- Closes a gear pump's front and carries the pump on a motor's bellhousing.
- Datum: shaft axis, body face z = 0; motor toward +z, outlet +x.
- Bellhousing at z = 18: SAE AA, 50.8 bore, 3/8 in bolts at x = ±41.28.
- Shaft 11.99; coupling key from z = 24. Lip seal 12x22x7, ring DIN 472 22x1.
- Body outline 62x73, ends R48, centred at y = -10.5.
- M8x70 screws at (±20.5, 10) and (±20.5, -31); heads 13x8; nuts end at z = -59.3.
- 4 mm dowels at (-7, 18.5) and (-7, -39.5), 6 deep, tight.
- Joint seal 1.85 high, squeezed 15 to 25%: oval loop 1.7 wide, outer edge R15.35 round the gear axes (y = 0, -21); 3-shaped bead 1.9 wide, 7.6 from each axis, out to the loop at y = -3.1 and -17.9. Outlet oil feeds both.
- 250 bar on the 840 mm² between the loop and the 3 lifts it with 21 kN; inside the 3 is inlet pressure.
- Yearly: 30,000.

The bellhousing face fixes the thickness at 18 mm. A die casting that thick would be porous, and this part holds back oil, so it is forged in 6061-T6 with 3 degrees of draft. The ears are 11.5 mm thick, with 10.8 mm slots open outward.

The screw heads seat at z = 9. Their tops end at 17, 1 mm clear of the bellhousing, and the screws still pass 1.7 mm through their nuts. Two of the 14 mm counterbores cut into the pilot, which still centres on the rest of its rim.

The pilot is 50.78 mm and only 4 mm high. The standard's 6.35 mm would reach past the start of the key.

Pilot, mounting face and 22 mm seal bore are turned in one chucking, so the lip runs true to the register. The ring groove sits just above the seal. Grooves 1.5 mm deep and 2.7 mm wide squeeze the joint seal by 19%.

CAD program (CadQuery, mm):

```python
"""Front flange."""

import math
import cadquery as cq

MODULE = 1.75
TEETH = 12
CENTRES = MODULE * TEETH
BODY_W = 62
BODY_H = 73
END_R = 48
CORNER_R = 3
SCREW_PITCH = 41
SCREW_HOLE = 8.5
DOWEL_DEPTH = 6.5
DOWEL_X, DOWEL_Y = -7, 29  # off the middle, so that the covers go on one way only
DOWEL_PRESS_D = 3.98
DOWEL_DRILL = 3.8
DOWEL_DRILL_DEPTH = 7.5
DOWEL_MOUTH = 4.6
CHANNEL_W = 2.4
GLAND_R, GLAND_W, GLAND_DEPTH = 14, 2.7, 1.5
ZONE_IN, ZONE_TURN = 7.6, 10.7
ZONE_OUT = ZONE_IN + GLAND_W
DRAFT, DIE_FILLET, FLANGE_INSET = 3, 2.5, 0.5
FLANGE_T, EAR_T, LEDGE_DROP, PARTING = 18, 11.5, 1, 7.5
EAR_SPAN, DIAMOND_R, DIAMOND_ANGLE, EAR_R, SLOT_R = 102, 35, 26, 4.5, 3.5
BOLT_CENTRES, SLOT_W, SLOT_STOCK = 82.55, 10.8, 1
PILOT_D, PILOT_H, EDGE = 50.78, 4, 0.5
HEAD_BORE, HEAD_SEAT = 14, 9
SEAL_D = 22
SEAL_DEPTH = 10.5
SEAL_LEAD = 1.1
RING_GROOVE_D, RING_GROOVE_W, RING_DOWN = 23, 1.1, 2.3  # DIN 472
SHAFT_HOLE = 12.5
EAR_BACK = FLANGE_T - EAR_T
PILOT_TOP = FLANGE_T + PILOT_H
MID_Y = -CENTRES / 2
BORES = [(0, CENTRES / 2), (0, -CENTRES / 2)]
SCREWS = [(i * SCREW_PITCH / 2, j * SCREW_PITCH / 2) for i, j in ((1, 1), (-1, 1), (-1, -1), (1, -1))]
DOWELS = [(DOWEL_X, DOWEL_Y), (DOWEL_X, -DOWEL_Y)]
FEED = [(GLAND_W / 2, 0), (GLAND_R, 0)]  # from the outlet into both seal grooves


def polar(r, degrees, centre=(0, 0)):
    a = math.radians(degrees)
    return (centre[0] + r * math.cos(a), centre[1] + r * math.sin(a))


def point(d):
    """Length of a 140 degree drill point."""
    return d / 2 * math.tan(math.radians(20))


def drafted(sketch, end):
    """The sketch carried from the parting line to z = end, its walls leaning in by the draft."""
    return cq.Workplane("XY", origin=(0, 0, PARTING)).placeSketch(sketch).extrude(end - PARTING, taper=DRAFT)


def dowel_hole(d):
    """Countersunk and reamed from z = 0 down, over the drill's point."""
    r, drill, mouth = d / 2, DOWEL_DRILL / 2, DOWEL_MOUTH / 2
    profile = [(0, 0), (mouth, 0), (r, r - mouth), (r, -DOWEL_DEPTH), (drill, -DOWEL_DEPTH), (drill, -DOWEL_DRILL_DEPTH),
               (0, -DOWEL_DRILL_DEPTH - point(DOWEL_DRILL))]
    return cq.Workplane("XZ").polyline(profile).close().revolve(360, (0, 0, 0), (0, 1, 0))


def outline(inset=0):
    """Two flats and two arched ends, shared by the body and both covers."""
    x, r, drop = BODY_W / 2 - inset, END_R - inset, END_R - BODY_H / 2
    y = math.sqrt(r**2 - x**2) - drop
    return (
        cq.Sketch()
        .segment((x, -y), (x, y))
        .arc((x, y), (0, r - drop), (-x, y))
        .segment((-x, y), (-x, -y))
        .arc((-x, -y), (0, drop - r), (x, -y))
        .assemble()
        .vertices()
        .fillet(CORNER_R)
        .reset()
    )


def zone(r):
    """The area behind the 3 that runs at r round the outlet side of both bores and turns out to the loop at each end."""
    bore, turn = BORES[0], ZONE_TURN - r
    dip = math.degrees(math.asin(CENTRES / 2 / ZONE_TURN))
    waist = ZONE_TURN * math.cos(math.radians(dip))
    return (
        cq.Workplane("XY")
        .moveTo(-GLAND_R, 0)
        .lineTo(-GLAND_R, bore[1] - turn)
        .lineTo(-ZONE_TURN, bore[1] - turn)
        .threePointArc(polar(turn, -45, (-ZONE_TURN, bore[1])), (-r, bore[1]))
        .threePointArc(polar(r, (180 - dip) / 2, bore), polar(r, -dip, bore))
        .threePointArc(polar(turn, 180 - dip / 2, (waist, 0)), (waist - turn, 0))
        .close()
        .extrude(GLAND_DEPTH)
        .mirror("XZ", union=True)
    )


def oval(r):
    return cq.Workplane("XY").slot2D(CENTRES + 2 * r, 2 * r, 90).extrude(GLAND_DEPTH)


def seal_grooves():
    (start, _), (end, _) = FEED
    feed = (
        cq.Workplane("XY")
        .center((start + end) / 2, 0)
        .slot2D(end - start + CHANNEL_W, CHANNEL_W)
        .extrude(GLAND_DEPTH)
    )
    return (
        oval(GLAND_R + GLAND_W / 2)
        .cut(oval(GLAND_R - GLAND_W / 2))
        .union(zone(ZONE_OUT).cut(zone(ZONE_IN)))
        .union(feed)
    )


def mounting_plate():
    """A diamond with two slotted ears, drafted both ways from the parting line."""
    slope = math.radians(DIAMOND_ANGLE)
    apex = DIAMOND_R / math.cos(slope)
    tip_x = EAR_SPAN / 2
    tip_y = apex - tip_x * math.tan(slope)
    slot_y = SLOT_W / 2 - SLOT_STOCK
    # one side of the slots
    side = (
        cq.Sketch()
        .polygon([(-tip_x, slot_y), (tip_x, slot_y), (tip_x, tip_y), (0, apex), (-tip_x, tip_y), (-tip_x, slot_y)])
        .vertices(">>Y[1]")
        .fillet(EAR_R)
        .reset()
        .vertices("<Y")
        .fillet(SLOT_R)
        .reset()
        .vertices(">Y")
        .fillet(DIAMOND_R)
        .reset()
    )
    half = drafted(side, FLANGE_T).union(drafted(side, EAR_BACK))
    # the middle, between the slots
    web = cq.Workplane("XY", origin=(0, 0, EAR_BACK)).box(BOLT_CENTRES, SLOT_W, EAR_T, centered=(True, True, False))
    return web.union(half).union(half.mirror("XZ"))


def flange_blank():
    """The flange's forged form; the dies leave a seam round its side."""
    body = drafted(outline(FLANGE_INSET), FLANGE_T - LEDGE_DROP).union(drafted(outline(FLANGE_INSET), 0))
    # where the underside of the ears meets the body
    under = cq.selectors.BoxSelector(
        (-BODY_W / 2, MID_Y - BODY_H / 2, EAR_BACK - 0.1), (BODY_W / 2, MID_Y + BODY_H / 2, EAR_BACK + 0.1)
    )
    return mounting_plate().union(body.translate((0, MID_Y, 0))).edges(under).fillet(DIE_FILLET)


slots = (
    cq.Workplane("XY")
    .pushPoints([(-EAR_SPAN / 2, 0), (EAR_SPAN / 2, 0)])
    .slot2D(EAR_SPAN - BOLT_CENTRES + SLOT_W, SLOT_W)
    .extrude(FLANGE_T)
)
pilot = (
    cq.Workplane("XY", origin=(0, 0, FLANGE_T))
    .circle(PILOT_D / 2)
    .extrude(PILOT_H)
    .edges(">Z")
    .chamfer(EDGE)
)
seal_lead = cq.Workplane(
    obj=cq.Solid.makeCone(SEAL_D / 2, SEAL_D / 2 + EDGE, SEAL_LEAD, cq.Vector(0, 0, PILOT_TOP - SEAL_LEAD))
)
ring_groove = (
    cq.Workplane("XY", origin=(0, 0, PILOT_TOP - RING_DOWN - RING_GROOVE_W))
    .circle(RING_GROOVE_D / 2)
    .extrude(RING_GROOVE_W)
)

flange = (
    flange_blank()
    .cut(slots)
    .union(pilot)
    .faces(">Z")
    .workplane(origin=(0, 0, PILOT_TOP))
    .cboreHole(SHAFT_HOLE, SEAL_D, SEAL_DEPTH)
    .cut(seal_lead)
    .cut(ring_groove)
    .faces(">Z")
    .workplane(origin=(0, MID_Y, PILOT_TOP))
    .pushPoints(SCREWS)
    .cboreHole(SCREW_HOLE, HEAD_BORE, PILOT_TOP - HEAD_SEAT)
    .cut(seal_grooves().translate((0, MID_Y, 0)))
)
dowel = dowel_hole(DOWEL_PRESS_D).rotate((0, 0, 0), (1, 0, 0), 180)
for x, y in DOWELS:
    flange = flange.cut(dowel.translate((x, MID_Y + y, 0)))

result = flange
```
